This plate forms the working chamber of a small diaphragm air pump, between the frame that holds the diaphragm and the cover with the hoses. Datum: centre of the face on the frame; x, y across, height toward the cover, in mm.
- Frame: 26 x 22, pilot holes at 21 x 17 for four 2.2 mm tapping screws, 2 mm dowels 2.6 high at (15.5, 3) and (−9, −14.7).
- Diaphragm: rim 2 thick, oval, 23 x 19 outside and 19 x 15 inside. Its clamp plate, an oval of 13 x 9, rises to height 2.8 in the middle and, as it rocks with the crank, to 2.9 at its ends.
- Cover: flat, at height 5.4.
- Flap sheet under the cover: oval, 23 x 19 x 0.5. A bead 0.8 wide and 0.7 high on its lower side runs round the edge and across the middle, from x 0 to 0.8.
- Flaps: 3.6 across, at y 2. The inlet flap, x −3.5, swings 20° into this plate; the outlet flap, x 3.5, closes on it.
- Rubber squeezed by a fifth; air to 30 kPa. 20,000 a year.

Two rubber parts seal on this plate, and the depths of their seats set the squeeze. The diaphragm's 2 mm rim lies in a recess of 1.6 mm, which takes a fifth. The flap sheet lies in one of 0.5 mm, with a groove 0.45 mm deeper for its bead: 1.2 mm of rubber in 0.95 mm. Frame and cover close hard on the plate, so the screws cannot crush the rubber. I mould it in PBT-GF30, which holds such depths and stays flat.

Air left in the chamber at the end of a stroke only expands again and costs flow. The chamber therefore narrows from the 19 x 15 mm oval to 13 x 9 mm at its roof, 0.5 mm above the clamp plate's highest point.

The inlet hole is 5.4 mm wide, so that its 3.6 mm flap can swing down into it. The outlet hole is 2.2 mm and leaves a seat of 0.7 mm all round its flap.

Two ears with 2.2 mm holes fit the frame's dowels. The four screws pass through 2.5 mm holes.

CAD program (FreeCAD, mm):

```python
"""Chamber plate. Its face on the frame lies at z = 2, its face on the cover at z = 7.4."""

import math

import FreeCAD as App
import Part
from FreeCAD import Vector

DRAFT = 0.6  # degrees, on ribs, bosses and small mouldings
CLEAR = 2.5
PORT_SIDE = 3.5
HEAD_L = 26
HEAD_W = 22
FRAME_TOP = 2
PLATE_TOP = 7.4
HEAD_SCREWS = (21, 17)
PUMP_PINS = [(15.5, 3), (-9, -14.7)]
DOWEL_D = 2
WINDOW, RUBBER, PISTON = (19, 15), (23, 19), (13, 9)  # ovals
CHAMBER_H = 3.4
DIAPHRAGM_RIM = 2
FLAP_Y = 2
FLAP_T = 0.5
FLAP_SEAT = 1.1
FLAP_ROOM = 2.7


def rounded_rectangle(length, width, radius, z):
    """A centred rectangle with round corners, as a wire."""
    x, y = length / 2 - radius, width / 2 - radius
    arcs = []
    for i, (cx, cy) in enumerate(((x, y), (-x, y), (-x, -y), (x, -y))):
        arcs.append(Part.makeCircle(radius, Vector(cx, cy, z), Vector(0, 0, 1), 90 * i, 90 * i + 90))
    edges = []
    for i, arc in enumerate(arcs):
        following = arcs[(i + 1) % 4]
        edges += [arc, Part.makeLine(arc.Vertexes[-1].Point, following.Vertexes[0].Point)]
    return Part.Wire(edges)


def slot(a, b, width):
    """A slot round the line from a to b, as a wire."""
    out = (b - a).normalize() * (width / 2)
    side = Vector(-out.y, out.x, 0)
    edges = [
        Part.LineSegment(a - side, b - side),
        Part.Arc(b - side, b + out, b + side),
        Part.LineSegment(b + side, a + side),
        Part.Arc(a + side, a - out, a - side),
    ]
    return Part.Wire([e.toShape() for e in edges])


def oval(length, width, z):
    """A centred slot along x, by its overall size."""
    half = (length - width) / 2
    return slot(Vector(-half, 0, z), Vector(half, 0, z), width)


def prism(wire, height):
    return Part.Face(wire).extrude(Vector(0, 0, height))


def pump_ears(start, height):
    ears = []
    for x, y in PUMP_PINS:
        ear = prism(slot(Vector(x * 0.7, y * 0.7, start), Vector(x, y, start), 4.6), height)
        ears.append(ear.cut(Part.makeCylinder(DOWEL_D / 2 + 0.1, height, Vector(x, y, start))))
    return ears


def oval_ring(outer, inner, start, end):
    """A ring along the rubber's edge; outer and inner are added to its length and width."""
    body, core = [
        prism(oval(RUBBER[0] + more, RUBBER[1] + more, start), end - start) for more in (outer, inner)
    ]
    return body.cut(core)


def flap_bead(play, start, end):
    """Round the flap sheet, and across it between inlet and outlet."""
    across = Part.makeBox(
        0.8 + 2 * play, RUBBER[1] - 1.2, end - start, Vector(-play, 0.6 - RUBBER[1] / 2, start)
    )
    return oval_ring(2 * play - 0.4, -2 * play - 2, start, end).fuse(across)


inset = (PLATE_TOP - FRAME_TOP) * math.tan(math.radians(DRAFT))
plate = Part.makeLoft(
    [
        rounded_rectangle(HEAD_L, HEAD_W, 2.5, FRAME_TOP),
        rounded_rectangle(HEAD_L - 2 * inset, HEAD_W - 2 * inset, 2.5 - inset, PLATE_TOP),
    ],
    True,
    True,
)
plate = plate.multiFuse(pump_ears(FRAME_TOP, 2)).removeSplitter()

# The diaphragm's rim and the flap sheet's bead are each squeezed by a fifth
for z, depth in ((FRAME_TOP, 0.8 * DIAPHRAGM_RIM), (PLATE_TOP, -FLAP_T)):
    plate = plate.cut(prism(oval(RUBBER[0] + 0.3, RUBBER[1] + 0.3, z), depth))
plate = plate.cut(flap_bead(0.35, PLATE_TOP - FLAP_T - 0.45, PLATE_TOP))

# The chamber narrows round the clamp plate, for little dead volume
chamber = Part.makeLoft(
    [oval(*WINDOW, FRAME_TOP + 0.8 * DIAPHRAGM_RIM), oval(*PISTON, FRAME_TOP + CHAMBER_H)],
    True,
    True,
)
plate = plate.cut(chamber)

holes = [(-PORT_SIDE, FLAP_Y, FLAP_ROOM), (PORT_SIDE, FLAP_Y, FLAP_SEAT)]  # inlet, outlet
for x in (-HEAD_SCREWS[0] / 2, HEAD_SCREWS[0] / 2):
    for y in (-HEAD_SCREWS[1] / 2, HEAD_SCREWS[1] / 2):
        holes.append((x, y, CLEAR / 2))
for x, y, radius in holes:
    plate = plate.cut(Part.makeCylinder(radius, PLATE_TOP - FRAME_TOP, Vector(x, y, FRAME_TOP)))

result = plate.removeSplitter()
Part.show(result)
```
